An electronics shelf in a serving robot's base stands on four supports; this one is for the two front corners. Its foot is on a 3 mm steel floor plate and its head under the 3 mm steel shelf, with 112 mm between the two faces. Both sheets have a 6.6 mm hole on the pillar's axis, and M6 x 16 cap screws come in from below and from above. The shelf must lift off with the pillars left standing. Shelf and electronics weigh 4.5 kg. Allow for jolts of 3 g in any direction, so 33 N on each support, sideways at the head. Keep within 20 mm diameter, as a sensor's screws are close by. It is dry inside, with some dust. 120 a year.

A plain round post is enough: 12 mm 6061 bar, turned to 112 mm and tapped M6 at both ends. Each screw passes 3 mm of sheet and reaches 13 mm into the post, so the thread is 16 mm deep and the drilling 20 mm. Two separate threads let the shelf come off while the lower screw still holds the post to the floor.

The jolt of 33 N at 112 mm makes 3.7 N m at the foot. Round the 6 mm thread, the 12 mm bar has a section modulus of about 159 mm³, so the stress is 23 MPa, low for this alloy. The ends are faced square, since they set the shelf's height, and chamfered 0.5 mm. Bare aluminium will do in a dry base.

CAD program (CadQuery, mm):

```python
"""Shelf pillar."""

import cadquery as cq

PLATE = 3
FLOOR_Z = 100
FLOOR_TOP = FLOOR_Z + PLATE
LEAD_IN = 0.5
SHELF_Z = 215
POST_D, POST_THREAD, POST_DRILL = 12, 16, 20
PILLAR_L = SHELF_Z - FLOOR_TOP


def turned(profile):
    """Revolves (radius, z) corners about the z axis."""
    return cq.Workplane("XZ").polyline(profile).close().revolve(360, (0, 0), (0, 1))


def tapped_end(r):
    """The profile of a bar's chamfered end, tapped M6."""
    return [(0, POST_DRILL + 1.5), (2.5, POST_DRILL), (2.5, POST_THREAD), (3, POST_THREAD), (3, 0), (r - LEAD_IN, 0), (r, LEAD_IN)]


length = PILLAR_L

end = tapped_end(POST_D / 2)
post = turned(end + [(x, length - z) for x, z in reversed(end)])

result = post
```
